- Protects a small board with lithium cells that keeps a robot's encoder counts. It sits on a steel connector panel, inside a sheet housing that is open below.
- Datum: the board's centre, on the panel's face.
- The board is 76 × 96 mm, and its upper side stands 7.6 mm off the panel. Keep 20 mm free above it.
- The board's lead leaves through the panel at (-18, -38), within the covered area.
- A flat gasket, 0.8 mm thick when squeezed, lies between cover and panel.
- Neighbouring unions and screws leave a space of 100 × 144 mm, centred on the board.
- Spray mist and conductive dust are about. The cover comes off whenever the cells are changed.
- 300 a year.

The cover must insulate, keep dust off and not feed a fire beside lithium cells, so I take flame-retardant ABS. It is moulded as a plain open box that a two-part mould releases along one line, with no slides, which keeps the tool simple enough for 300 a year.

Walls and roof are 3 mm thick and the sides have 1.5 degrees of draft. The room inside is 80 × 102 mm at the mouth, which leaves nearly 2 mm beside the board. Its roof is 31 mm off the panel, or 23 mm above the board.

A flat rim, 90 × 134 mm and 3 mm thick, presses on the gasket. It reaches 13 mm past the box at both ends and only 2 mm at the sides, so the four M4 screws sit at the ends, where there is space. The top edges are rounded to 4 mm.

CAD program (CadQuery, mm):

```python
"""Battery cover. ."""

import cadquery as cq

DRAFT = 1.5


def boss(length, width, corner, low, high, radius):
    """A drafted boss that rises from one level to another, with a rounded top edge."""
    outline = cq.Sketch().rect(length, width).vertices().fillet(corner)
    return (
        cq.Workplane("XY", origin=(0, 0, low))
        .placeSketch(outline)
        .extrude(high - low, taper=DRAFT)
        .faces(">Z")
        .edges()
        .fillet(radius)
    )


CLEARANCE = {4: 4.5}

GASKET_GAP = 0.8
BATTERY_EARS = [(x, y) for x in (-24, 24) for y in (-61, 61)]
EAR, BATTERY_HEIGHT = 3, 34

battery_rim = (
    cq.Workplane("XY", origin=(0, 0, GASKET_GAP))
    .rect(90, 134)
    .extrude(EAR)
    .edges("|Z")
    .fillet(8)
    .faces(">Z")
    .workplane(origin=(0, 0, 0))
    .pushPoints(BATTERY_EARS)
    .hole(CLEARANCE[4])
)

battery_room = boss(80, 102, 4, GASKET_GAP, BATTERY_HEIGHT - EAR, radius=1.5)

result = (
    boss(86, 108, 7, GASKET_GAP, BATTERY_HEIGHT, radius=4)
    .union(battery_rim)
    .cut(battery_room)
)
```
